- Fills the space between a robot's fixed base and the shoulder that turns on it. It shows where the arm turns and where its zero lies.
- Datum: the base's machined top, z = 0.
- Base: 140 across at the top, with a spigot 132 across and 6 high.
- Shoulder: a machined rim, 140 outside, at z = 18, turning ±170°. It must not be touched.
- A rubber lip ring, 133.2 across, is bonded in here. Its heel begins 3.5 below the shoulder's rim. Its lip leans outward by 1.3, runs on that rim, and needs room to bend.
- The arm's load passes inside; only knocks and coolant reach this part.
- The outside should run on from both neighbours.
- Yearly need: 300.

A seal seat must be round and true, so the ring is a turned piece of its own. 6061 tube wastes little metal, and a separate ring can be painted red to mark the joint without masking the base.

It is 140 outside, like its neighbours, and 17.5 high, which leaves 0.5 mm under the turning rim. The bore is 132.08: the spigot plus a glue line. With no load to carry, glue does, and no screw head shows.

At z = 14.5 the bore steps out to 133.2. That ledge carries the heel of the lip ring, 3.5 mm under the shoulder's rim. A 2 mm chamfer at the top leads the rubber in and gives the lip room to lean outward.

The zero mark is a notch milled in the outside from the top edge, 5 high and 0.8 deep, so it survives repainting.

The part in CadQuery (millimetres):

```python
"""Base ring."""

import cadquery as cq

SHOULDER_Z = 248
BOND = 0.04  # glue line round the spigot, on the radius
HEEL_DEPTH = 3.5
HEEL_LEDGE = 0.6
BASE_SEAL_LEAD = 2
FLARE = [(99, 0), (85, 42), (74.5, 90), (70, 140)]  # radius, height
BASE_TOP = FLARE[-1][1]
BASE_SPIGOT = 132
SHOULDER = ((90, 70, 90, -70, 70, 0.5), (84, 70, 73, -70, 70, 0.5), (76, 70, 40, -72, 71, 0.5), (71, 70.5, 0, -74, 71, 0.5), (69, 71.5, -36, -64, 71, 0.57),
            (68.3, 73, -63, -37, 71, 0.57), (68, 74.5, -71, 0, 70, 0.5), (68, 76, -69, 38, 69, 0.5), (68, 77.3, -68, 64, 68, 0.5), (68, 78, -68, 78, 68, 0.5))
BASE_RING_H = 17.5
MARK_W = 8
MARK_H = 5
MARK_DEEP = 0.8
MARK_CUTTER = 3

BASE_SEAL_SEAT, BASE_GAP = BASE_SPIGOT + 2 * HEEL_LEDGE, SHOULDER_Z - SHOULDER[0][0] - BASE_TOP - BASE_RING_H

# radii of the half section, and the height of the ledge
bore, outside, seat = BASE_SPIGOT / 2 + BOND, FLARE[-1][0], BASE_SEAL_SEAT / 2
ledge = BASE_RING_H + BASE_GAP - HEEL_DEPTH
chamfer = 0.3

BASE_MARK_Y = MARK_DEEP - FLARE[-1][0] - MARK_CUTTER / 2

ring = (
    cq.Workplane("XZ")
    .polyline([
        (bore, chamfer),
        (bore + chamfer, 0),
        (outside - chamfer, 0),
        (outside, chamfer),
        (outside, BASE_RING_H - chamfer),
        (outside - chamfer, BASE_RING_H),
        (seat + BASE_SEAL_LEAD, BASE_RING_H),
        (seat, BASE_RING_H - BASE_SEAL_LEAD),
        (seat, ledge),
        (bore, ledge),
    ])
    .close()
    .revolve(360, (0, 0), (0, 1))
)

milled_mark = (
    cq.Workplane("XY", origin=(0, BASE_MARK_Y, BASE_RING_H))
    .slot2D(MARK_W, MARK_CUTTER)
    .extrude(-MARK_H)
)

result = ring.cut(milled_mark)
```
